Before its nuts are tightened, a water block must be held level by catches on the socket. This finger-worked latch does that at one stud.

Datum: stud axis on the frame's top; x outboard, y to the block's end, z up.
- Pivot: a seat 1.1 mm high along x at y = 7.35, z = 6, its shelf ending at x = 5.9.
- Click cam: on a wall at x = -6.4, 4.4 to 7.4 mm from the pivot, hump 0.6 mm. Stops at 53° (latched) and 8° (open) off upright, leaning to -y. A cheek at x = 6.1 faces outboard.
- Catch: lip at x = 8.5 to 10, from y = 6.3, underside z = 0.1, 1.5 mm free below. Load 25 N. Open, the latch clears it.
- Latched, a 10 mm driver reaches the stud.
- Height limit: z = 31.5.
- 2,000 a year, and as many mirrored.

The latch has to be its own spring, so I bend it in one piece from 1 mm stainless 301 spring wire, with one bend radius of 1.2 mm for the CNC bender.

The axle lies in the seat. Outboard of it the wire drops 6.5 mm and turns out into a 2.4 mm foot, of which 1.2 mm is flat under the lip. At 25 N the axle bears 25 × 3.3 = 83 N·mm at the shelf's end, or 840 MPa, which spring-hard wire stands. Latched, the drop is 6° short of plumb, so a pull turns the wire on to its stop.

Inboard, the wire rises along the cam, crosses as a finger bar 20.2 mm from the axle and returns down the cheek. The bar has a 1.5 mm jog. Latched, it lies over 7 mm from the stud axis, clear of the driver. Open, the loop reaches z = 26.5.

Bent just to the shape in which it sits, the wire only touches cam and cheek, without force. 1° too open at each of the loop's two top corners, it then has 0.6 mm of slack, the whole height of the hump, and doesn't click. So I bend these corners further, by 6° on the cam's side and 4° on the cheek's. The program draws the wire free, with its tip 3 mm further in than it sits; 1° too open at each corner still leaves 2.5 mm. Sprung over cam and cheek, the loop sits as described above, and the outer leg draws the inner one against the cam.

The part in CadQuery (millimetres):

```python
"""Wire right."""

from math import cos, radians, sin, tan
import cadquery as cq

DRAFT = 1
SLOPE = tan(radians(DRAFT))
SIDE_X = -6.4
CHEEK_X = 6.2
PIVOT_Y = 7.35
PIVOT_Z = 6
WIRE_D, BEND_R = 1, 1.2
LEAN = 53
LATCHED = 0
LOOP_H, JOG_X, JOG, TIP = 20.2, 2.4, 1.5, 2
INNER_X = SIDE_X - WIRE_D / 2
OUTER_X = CHEEK_X - (PIVOT_Z + TIP * cos(radians(LEAN))) * SLOPE + WIRE_D / 2
# The loop's two top corners are bent so many degrees further than they sit: the outer leg draws the inner leg against the cam
PRELOAD_INNER, PRELOAD_OUTER = 6, 4
HOOK_H, HOOK_LEAN = 6.5, 6  # latched, the hook stands short of plumb, so that the catch's pull draws the wire on to its stop
HOOK_X, FOOT = 7.4, 2.4  # set out, so that the hook passes the cheek on the hump and has a flat for the bolster's catch


def on_cam(turn, r, aside=0):
    """The y and z of a point r up the inner leg of a wire that is turned so far, and aside from it toward open."""
    lean = radians(LEAN - turn)
    return PIVOT_Y - r * sin(lean) + aside * cos(lean), PIVOT_Z + r * cos(lean) + aside * sin(lean)


def bent(points, corner, further):
    """The loop's points beyond a corner that is bent so many degrees further."""
    (x0, r0), c, s = corner, cos(radians(further)), sin(radians(further))
    return [(x0 + (x - x0) * c + (r - r0) * s, r0 - (x - x0) * s + (r - r0) * c) for x, r in points]


def wire_corners(hand):
    """Foot and hook, axle, inner leg, jogged bar, outer leg; free, before the loop is sprung over cam and cheek."""
    foot = (PIVOT_Y - HOOK_H * sin(radians(HOOK_LEAN)), PIVOT_Z - HOOK_H * cos(radians(HOOK_LEAN)))
    loop = [(HOOK_X, 0), (INNER_X, 0), (INNER_X, LOOP_H), (JOG_X, LOOP_H), (JOG_X + JOG, LOOP_H - JOG), (OUTER_X, LOOP_H - JOG), (OUTER_X, TIP)]
    for n, further in ((5, PRELOAD_OUTER), (2, PRELOAD_INNER)):  # the top corners, on the cheek's side and on the cam's
        loop[n + 1:] = bent(loop[n + 1:], loop[n], further)
    return [cq.Vector(hand * x, *foot) for x in (HOOK_X + FOOT, HOOK_X)] + [cq.Vector(hand * x, *on_cam(LATCHED, r)) for x, r in loop]


hand = 1

corners = wire_corners(hand)
path = cq.Wire.makePolygon(corners).fillet(BEND_R)
wire = (
    cq.Workplane(cq.Plane(corners[0], (0, 1, 0), corners[1] - corners[0]))
    .circle(WIRE_D / 2)
    .sweep(path)
)

result = wire
```
